Along each side of an off-road carrier runs an oil-filled chain case, and this part forms its bottom and both ends between two upright walls 70 mm apart, which are cut to follow it and welded on. Taking y from the case's middle and z from the ground, a flat top plate closes the case with its underside at z 492, and at each end a chain sweeps a 91 mm radius about a centre at z 280 that can move out to y ±517.5; nothing may reach below z 150 or beyond y ±645. The part meets mud and stones, must stay oil-tight, may have to bear half the loaded vehicle's weight, 3.4 kN, when it grounds, and is needed 60 times a year.

The bottom will hit stones, so I choose S355: at the same 3 mm it yields at half as much load again as S235. A 70 mm strip is laser-cut and bent four times, which leaves no cross seam in the bottom to leak or catch.

The bottom lies at z 160. Its inner face is 26 mm below the chain, which leaves room for oil. From y ±590 the ends rake outward at about 13° up to z 350, which sets their lower corners back from obstacles. Above that they stand upright at y ±635 and stop at z 492, under the top plate.

The rake is limited by the chain. With the sprocket at its outermost place, 4 mm remain between the chain and the sloping wall. The bends have an inside radius of 3 mm, equal to the sheet.

CAD program (CadQuery, mm):

```python
"""Case band. Here x is the brief's y, y is its height z above the ground, and z runs across the case."""

import cadquery as cq

HULL_L = 1270
END_Y = HULL_L / 2
CASE_BOTTOM, CASE_KNEE, CASE_TOP, CASE_FOOT, CASE_IN, CASE_T = 160, 350, 495, 590, 70, 3


def outline(top):
    """The closed outline of the case's outside, up to the given height."""
    half = [(CASE_FOOT, CASE_BOTTOM), (END_Y, CASE_KNEE), (END_Y, top)]
    return cq.Workplane("XY").polyline([(-y, z) for y, z in half[::-1]] + half).close()


# The sheet is bent to an inside radius of its thickness.
inside = (
    outline(CASE_TOP + CASE_T)
    .offset2D(-CASE_T)
    .extrude(CASE_IN)
    .edges("|Z and (not >Y)")
    .fillet(CASE_T)
)
band = (
    outline(CASE_TOP - CASE_T)
    .extrude(CASE_IN)
    .edges("|Z and (not >Y)")
    .fillet(2 * CASE_T)
    .cut(inside)
)

result = band
```
